A steel chimney liner, 152 mm across, drops into the collar of a fireplace insert. Three small brackets in front of it keep it from lifting out again.

From the liner's axis and the upper face of the insert's sheet-metal top:
- the collar is 161 mm across outside and ends 9 mm up;
- the top sheet has a 165 mm hole round the collar, and pilot holes for 4.8 mm tapping screws 110 mm from the axis;
- the fitter drills the liner through the bracket, above the collar, and puts in a screw. He works by feel, at arm's length inside the fireplace.

The top of the bracket may be no more than 25 mm up. The place is hot, and damp in summer. Need: 6,000 a year.

One screw goes down into the top and one goes sideways into the liner, so the bracket is an angle. Galvanised strip, DX51D and 2 mm thick, stands the damp without paint. At 6,000 a year it is stamped and bent in one run, then tumbled, because the fitter handles it by feel.

The upright stands 81 mm from the liner's axis, half a millimetre clear of the collar. It is 17 mm high. Its 4 mm hole is 12 mm up, so the hole's lower edge passes 1 mm above the collar, and it guides the drill into the liner alone.

The foot is 38 mm long and reaches outward over the edge of the hole in the top. Its 5.5 mm hole lies 29 mm from the upright, over the pilot hole, where a screwdriver stays clear of the liner. The width is 19 mm.

CAD program (CadQuery, mm):

```python
"""Liner bracket.

Y = 0 is the upright's face towards the liner, 81 mm from the liner's axis, and +Y points to the liner.
Z = 0 is the upper face of the insert's top.
"""

import cadquery as cq

TAB = 2
CLEAR = 5.5
BRACKET_W = 19
BRACKET_L = 38
BRACKET_H = 17
BRACKET_R = 81
BRACKET_SCREW_R = 110
LINER_HOLE = (4, 12)

bracket = (
    cq.Workplane("YZ")
    .moveTo(-BRACKET_L, 0)
    .lineTo(-2 * TAB, 0)
    .tangentArcPoint((0, 2 * TAB), relative=False)
    .lineTo(0, BRACKET_H)
    .lineTo(-TAB, BRACKET_H)
    .lineTo(-TAB, 2 * TAB)
    .tangentArcPoint((-2 * TAB, TAB), relative=False)
    .lineTo(-BRACKET_L, TAB)
    .close()
    .extrude(BRACKET_W / 2, both=True)
)

screw_hole = (
    cq.Workplane("XY")
    .center(0, BRACKET_R - BRACKET_SCREW_R)
    .circle(CLEAR / 2)
    .extrude(TAB)
)
liner_hole = (
    cq.Workplane("XZ")
    .center(0, LINER_HOLE[1])
    .circle(LINER_HOLE[0] / 2)
    .extrude(TAB)
)

result = bracket.cut(screw_hole).cut(liner_hole)
```
